A 3 mm spruce soundboard needs stiffening where the feet of a string instrument's bridge stand on it. One bar runs under each of two feet.

- Load: up to 35 N, steady, within 8 mm of the bar's middle.
- Sag under the foot: about 1 mm at most.
- Room inside the box, from the bar's middle: 132 mm to the tail wall, 154 mm to the head-end wall, and 40 mm below the soundboard.
- A sound hole of 30 mm diameter has its centre 18.1 mm from the centre line of one of the bars, and the bar must not show in it.
- The soundboard must stay free to vibrate near its edges.
- Two per instrument, 80 a year.

Stiffness grows with the cube of depth, and the hole leaves only 3.1 mm each side of the centre line. So the bar is narrow and deep: 5 mm wide, which clears the hole by 0.6 mm, and 15 mm deep in the middle.

Spruce with the grain lengthwise is stiff for its mass. At full depth over 240 mm the sag would be 35 × 240³ / (48 × 11,000 × 1,406) ≈ 0.65 mm. The taper adds almost half of that again, and the glued soundboard takes some back.

The lower edge is one arc that falls to 4 mm at the ends, so the stiffness fades out toward the rim. At 240 mm long the bar stops 12 mm short of the tail wall.

The strip lies on its side in the router, so one outline makes the whole shape. The straight edge is the gluing face.

CAD program (CadQuery, mm):

```python
"""Tone bar. Lies on its side; the straight edge is glued to the soundboard."""

import cadquery as cq

BAR_LENGTH = 240
BAR_THICK = 5
BAR_DEPTH = 15
BAR_END = 4

half = BAR_LENGTH / 2
result = (
    cq.Workplane("XY")
    .moveTo(-half, BAR_END)
    .lineTo(-half, 0)
    .lineTo(half, 0)
    .lineTo(half, BAR_END)
    .threePointArc((0, BAR_DEPTH), (-half, BAR_END))
    .close()
    .extrude(BAR_THICK)
)
```
